- Closes the rear of a motor housing, carries the rear bearing and the encoder, and takes the rear cover.
- Datum: joint with the housing, z rearward. The cover's joint is at z = 12.
- Housing: 107 mm bore; M5 threads at radius 58.5, at ±36° and 180 ± 36°.
- Bearing 17 × 40 × 12 at z = −5 to 7, free to slide, with a wave spring 2 mm high behind it. Its outer ring must not creep. 246 N radial.
- Cover: 101 mm bore, 3.5 mm deep; M4 screws at radius 58.5 on the diagonals; a gasket 1.4 wide and 2 high, 55.2 mm from the axis along the flats and inside all the screws at radius 58.5.
- Encoder: two M3 screws at x = ±32; a 12 mm shaft passes through to it.
- Two plugs pass through: 8.4 × 26.7 at radius 40.3, 45°; 8.4 × 16 at radius 41, 120°; the long sides lie square to the radius.
- Earth lug: M4 at radius 43, 12°; its barrel, 3.4 mm wide, lies 6 to 11 mm below the screw. It must not turn.
- Splash and water jets outside; 5,000 a year.

With windows, bosses and ribs all in one plate, this is a die casting in A380. Both faces, both spigots and the bearing seat are turned afterwards.

The web is 3.5 mm thick with four ribs. The bearing boss reaches forward to z = −6 and so covers the whole ring. Its seat has 0.02 mm of play for sliding, and an O-ring in a groove at mid-width stops creep. The seat's floor at z = 9 leaves the spring its 2 mm.

The front spigot is 5 mm long with an O-ring. The rear one is 3 mm high in a 3.5 mm recess, so it only centres the cover, and the joint face bears. The gasket groove is 1.55 mm deep, which squeezes the 2 mm gasket by 22% when the cover sits on metal.

The plug windows are cast with 1.5 mm of play at the sides and ends. Two cast ribs, 2.5 mm high, form a fork that holds the earth lug.

The model, in build123d:

```python
"""Rear shield."""

from math import cos, radians, sin, tan
from build123d import *

FRAME = 115
HALF = FRAME / 2
SCREW_R = 58.5
SHIELD_SCREW_ANGLE = 36  # the shield's lie beside the cover's, outside the gasket
SCREW_CLEAR = 5.5
SCREW_SINK = 5.5
COVER_SCREW_D = 4
SMALL_SCREW_D = 3
SPIGOT_L, SPIGOT_WALL, SPIGOT_PLAY = 5, 3, 0.04
GROOVE_W = 2
GROOVE_DEPTH = 1.15
GROOVE_LAND = 1.5
LEAD_IN = 0.5
STOCK = 0.6  # on the machined faces of the die castings
DRAFT_OUT, DRAFT_IN, DRAFT_POCKET = 1.5, 3, 3.5  # the sides of the castings lean
CAST_R, RIB_W = 1.5, 2.5
FLANGE_T = 11
REAR_OD = 40
REAR_W = 12
REAR_Z = 98
REAR_END = REAR_Z + REAR_W
REAR_PLAY = 0.02
CREEP_RING_Z, CREEP_DEPTH = REAR_Z + REAR_W / 2, 1.25  # an O-ring keeps the floating outer ring from creeping in its seat
WAVE_ROOM = 2
HOUSING_L, HOUSING_D = 92, 126
REAR_SEAT_D = 107
TAP_DRILL = {3: 2.5, 4: 3.3, 5: 4.2, 6: 5}
SHIELD_Z, SHIELD_T, REAR_D, COVE = FLANGE_T + HOUSING_L, 12, 134, 4
SHIELD_WEB, SHIELD_BOSS_D, SHIELD_BOSS_H, SHIELD_HOLE_D, SHIELD_PAD_D, SHIELD_PAD_Z, SHIELD_RIB_TOP = 3.5, 47, 6, 20, 9, 2.5, 3
SHIELD_FLOOR = REAR_END + WAVE_ROOM - SHIELD_Z
CREEP_GROOVE = [CREEP_RING_Z - SHIELD_Z + side * GROOVE_W / 2 for side in (-1, 1)]
SHIELD_CORINGS = [(56, 3, 17, 27.5), (58.1, 6.4, 53, 63), (56, 3, 60, 73)]
SHIELD_SINK_D, COVER_SEAT_D, COVER_SPIGOT = 9, 101, 3
WINDOW_PLAY, WINDOW_R = 1.5, 5  # the plugs pass the shield through cast windows
EARTH_R = 43
EARTH_ANGLE = 12
LUG_L = 11
FORK_GAP, FORK_W, FORK_L, FORK_H = 3.8, 2, 4, 2.5  # two cast ribs keep the earth lug from turning
GASKET_GROOVE = 1.55
GASKET_RUNS = [(0, 55.2), (90, 28), (40.5, 52), (-45, -5.3), (54, 64.5), (90, 55.2)]  # a quarter of its line: the way that each straight faces, and its distance from the axis
GASKET_BENDS = [5, -6.3, -5.3, 3.8, 15]  # radii between them, negative round the screws
PHASE_WAYS = 3
PHASE_PITCH = 6.35
PHASE_R = 40.3
PHASE_ANGLE = 45
SENSOR_WAYS = 2
SENSOR_PITCH = 4.2
SENSOR_R = 41
SENSOR_ANGLE = 120
HEADER_T = 8.4
HEADER_WALL = 1
LATCH_T = 1
LATCH_GAP = 1.2
LATCH_BARB = 0.6
TETHER_R = 32


def polar(r, angle):
    return r * cos(radians(angle)), r * sin(radians(angle))


SHIELD_SCREWS = [polar(SCREW_R, a + side * SHIELD_SCREW_ANGLE) for a in (0, 180) for side in (-1, 1)]
COVER_SCREWS = [polar(SCREW_R, 45 + 90 * k) for k in range(4)]
TETHER_SCREWS = [(TETHER_R, 0), (-TETHER_R, 0)]
EARTH_STUD = polar(EARTH_R, EARTH_ANGLE)


def section(*corners, plane=Plane.XZ):
    """A closed section through (u, v) corners; a third number rounds that corner."""
    with BuildSketch(plane) as sketch:
        with BuildLine():
            Polyline(*[c[:2] for c in corners], close=True)
        make_face()
        for c in corners:
            if len(c) == 3:
                fillet(sketch.vertices().sort_by_distance((c[0], c[1], 0))[0], c[2])
    return sketch.sketch


def band(r0, r1, z0, z1):
    """The section of a plain ring."""
    return section((r0, z0), (r1, z0), (r1, z1), (r0, z1))


def lean(depth, draft):
    return depth * tan(radians(draft))


def spigot_outline(seat_d, root, way):
    """A turned spigot from its root to its tip, with the O-ring's groove and a lead-in."""
    r, floor = (seat_d - SPIGOT_PLAY) / 2, seat_d / 2 - GROOVE_DEPTH
    steps = [(r, 0), (r, GROOVE_LAND), (floor, GROOVE_LAND), (floor, GROOVE_LAND + GROOVE_W), (r, GROOVE_LAND + GROOVE_W), (r, SPIGOT_L - LEAD_IN), (r - LEAD_IN, SPIGOT_L)]
    return [(u, root + way * v) for u, v in steps]


def turned(x, y, angle):
    c, s = polar(1, angle)
    return x * c - y * s, x * s + y * c


def cored_pocket(outline, mouth, floor, radius, angle=DRAFT_POCKET):
    """A drafted pocket with a rounded floor."""
    with BuildPart() as pocket:
        extrude(outline, floor - mouth, dir=(0, 0, 1))
        draft(pocket.faces().filter_by(Plane.XY, reverse=True), Plane((0, 0, mouth), z_dir=(0, 0, floor - mouth)), angle)
        fillet(pocket.faces().sort_by(Axis.Z)[0 if floor < mouth else -1].edges(), radius)
    return pocket.part


def coring(radius, width, start, end, mouth, floor, angle=DRAFT_POCKET):
    """A pocket along an arc."""
    with BuildSketch(Plane.XY.offset(mouth)) as outline:
        SlotArc(Edge.make_three_point_arc(*[polar(radius, a) for a in (start, (start + end) / 2, end)]), width)
    return cored_pocket(outline.sketch, mouth, floor, 0.7, angle)


def bay(inner, outer, ribs, mouth, floor):
    """The pocket between two of a wheel's ribs, the first of which lies on +x."""
    with BuildSketch(Plane.XY.offset(mouth)) as outline:
        Circle(outer)
        Circle(inner, mode=Mode.SUBTRACT)
        for angle, side in ((0, Align.MIN), (360 / ribs, Align.MAX)):
            Rectangle(FRAME, FRAME, angle, align=(Align.CENTER, side), mode=Mode.INTERSECT)
            Rectangle(FRAME, RIB_W, angle, mode=Mode.SUBTRACT)
        fillet(outline.vertices(), 2 * CAST_R)
    return cored_pocket(outline.sketch, mouth, floor, CAST_R)


def gasket_line(inset=0):
    """What the gasket's middle line encloses, less an inset: it follows the cover's walls, and passes inside the screws."""
    quarter = []
    for (a, p), (b, q), bend in zip(GASKET_RUNS, GASKET_RUNS[1:], GASKET_BENDS):
        c, s = polar(1, b - a)
        quarter.append((*turned(p - inset, (q - inset - (p - inset) * c) / s, a), abs(bend - inset)))
    half = quarter + [(-x, y, r) for x, y, r in quarter[::-1]]
    return section(*half, *[(-x, -y, r) for x, y, r in half], plane=Plane.XY)


def gasket_strip(width):
    with BuildSketch() as strip:
        add(gasket_line(-width / 2))
        add(gasket_line(width / 2), mode=Mode.SUBTRACT)
    return strip.sketch


def shield_casting():
    parting, web, tip, nose, lip = SHIELD_T + STOCK, SHIELD_T - SHIELD_WEB, -SPIGOT_L - STOCK, -SHIELD_BOSS_H - STOCK, SHIELD_T + COVER_SPIGOT + STOCK
    spigot, wall, boss, seat = REAR_SEAT_D / 2 + STOCK, REAR_SEAT_D / 2 - SPIGOT_WALL, SHIELD_BOSS_D / 2, REAR_OD / 2 - STOCK / 2
    hole, rim, foot = SHIELD_HOLE_D / 2, COVER_SEAT_D / 2, HOUSING_D / 2
    inner, outer = boss + lean(SHIELD_RIB_TOP - nose, DRAFT_IN), wall - lean(SHIELD_RIB_TOP - tip, DRAFT_IN)
    with BuildPart() as casting:
        revolve(section((hole - STOCK, SHIELD_T), (hole - STOCK / 2, SHIELD_FLOOR - STOCK), (seat - lean(SHIELD_FLOOR + SHIELD_BOSS_H, 2.5), SHIELD_FLOOR - STOCK, 0.8), (seat, nose), (boss, nose),
                        (inner, SHIELD_RIB_TOP), (outer, SHIELD_RIB_TOP), (wall, tip), (spigot, tip), (spigot + lean(SPIGOT_L, DRAFT_IN), -STOCK),
                        (HALF - 1, -STOCK), (HALF - 1, parting), (rim + STOCK + lean(COVER_SPIGOT, DRAFT_IN), parting, 0.6), (rim + STOCK, lip), (rim - 2, lip), (rim - 2.5, SHIELD_T, 0.8)), Axis.Z)
        with BuildSketch(Plane.XY.offset(parting)):
            Rectangle(FRAME, FRAME)
        plate = extrude(amount=-parting - STOCK, taper=DRAFT_OUT, mode=Mode.PRIVATE)
        # The corners rise from the housing's circle to the cover's in a cove
        with BuildSketch(Plane.XZ):
            with BuildLine():
                crest = (REAR_D / 2 - lean(parting - COVE, DRAFT_OUT), COVE)
                Polyline(crest, (REAR_D / 2, parting), (HALF - 2, parting), (HALF - 2, -STOCK), (foot - 0.1, -STOCK), (foot, 0))
                RadiusArc((foot, 0), crest, COVE + 1)
            make_face()
        add(plate & revolve(axis=Axis.Z, mode=Mode.PRIVATE))
        with PolarLocations(0, 4, start_angle=90):
            add(bay(inner, outer, 4, SHIELD_RIB_TOP, web), mode=Mode.SUBTRACT)
        # Bosses for the encoder's tether and the earth screw
        with BuildSketch(Plane.XY.offset(web)):
            with Locations(*TETHER_SCREWS, EARTH_STUD):
                Circle(SHIELD_PAD_D / 2)
        extrude(amount=SHIELD_PAD_Z - web, taper=DRAFT_IN)
        with PolarLocations(0, 2):
            for radius, width, start, end in SHIELD_CORINGS:
                for span in ((start, end), (-end, -start)):
                    add(coring(radius, width, *span, -STOCK, web), mode=Mode.SUBTRACT)
        with BuildSketch(Plane.XY.offset(-STOCK)):
            with Locations(*COVER_SCREWS, *SHIELD_SCREWS):
                Circle((TAP_DRILL[4] - 0.1) / 2)
        extrude(amount=web, taper=DRAFT_IN - 0.5, mode=Mode.SUBTRACT)
        with BuildSketch(Plane.XY.offset(parting)):
            with Locations(*SHIELD_SCREWS):
                Circle(SHIELD_SINK_D / 2 - STOCK)
        extrude(amount=-SCREW_SINK, taper=DRAFT_IN + 1, mode=Mode.SUBTRACT)
        # Windows for the two plugs, and the fork for the earth lug
        with BuildSketch(Plane.XY.offset(SHIELD_T)):
            for r, angle, length in ((PHASE_R, PHASE_ANGLE, PHASE_WAYS * PHASE_PITCH), (SENSOR_R, SENSOR_ANGLE, SENSOR_WAYS * SENSOR_PITCH)):
                with PolarLocations(r, 1, start_angle=angle):
                    RectangleRounded(HEADER_T + 2 * WINDOW_PLAY, length + 2 * (HEADER_WALL + LATCH_GAP + LATCH_T + LATCH_BARB + WINDOW_PLAY), WINDOW_R)
        extrude(amount=-SHIELD_WEB - CAST_R, taper=-2 * DRAFT_IN, mode=Mode.SUBTRACT)
        with BuildSketch(Plane.XY.offset(SHIELD_T)):
            with Locations((EARTH_STUD[0], EARTH_STUD[1] - LUG_L + FORK_L / 2)):
                with GridLocations(FORK_GAP + FORK_W, 0, 2, 1):
                    SlotOverall(FORK_L, FORK_W, rotation=90)
        extrude(amount=FORK_H, taper=2 * DRAFT_IN)
    return casting.part


out, seat, hole, rim, lip = REAR_D, (REAR_OD + REAR_PLAY) / 2, SHIELD_HOLE_D / 2, (COVER_SEAT_D - 2 * SPIGOT_PLAY) / 2, SHIELD_T + COVER_SPIGOT
with BuildPart() as shield:
    add(shield_casting())
    # Turned: both joint faces and spigots, and the bearing seat
    revolve(section((out, 0), *spigot_outline(REAR_SEAT_D, 0, -1), (REAR_OD, -SPIGOT_L), (REAR_OD, -SHIELD_BOSS_H), (seat + LEAD_IN, -SHIELD_BOSS_H), (seat, LEAD_IN - SHIELD_BOSS_H),
                    (seat, SHIELD_FLOOR), (hole, SHIELD_FLOOR), (hole, lip), (rim - LEAD_IN, lip), (rim, lip - LEAD_IN), (rim, SHIELD_T), (out, SHIELD_T)), Axis.Z, mode=Mode.INTERSECT)
    revolve(band(hole, REAR_OD / 2 + CREEP_DEPTH, *CREEP_GROOVE), Axis.Z, mode=Mode.SUBTRACT)
    with Locations(Plane.XY.offset(SHIELD_T)):
        with Locations(*SHIELD_SCREWS):
            CounterBoreHole(SCREW_CLEAR / 2, SHIELD_SINK_D / 2, SCREW_SINK)
        with Locations(*COVER_SCREWS, EARTH_STUD):
            Hole(COVER_SCREW_D / 2)
        with Locations(*TETHER_SCREWS):
            Hole(SMALL_SCREW_D / 2)
    with BuildSketch(Plane.XY.offset(SHIELD_T)):
        add(gasket_strip(GROOVE_W))
    extrude(amount=GASKET_GROOVE, dir=(0, 0, -1), mode=Mode.SUBTRACT)

result = shield.part
```
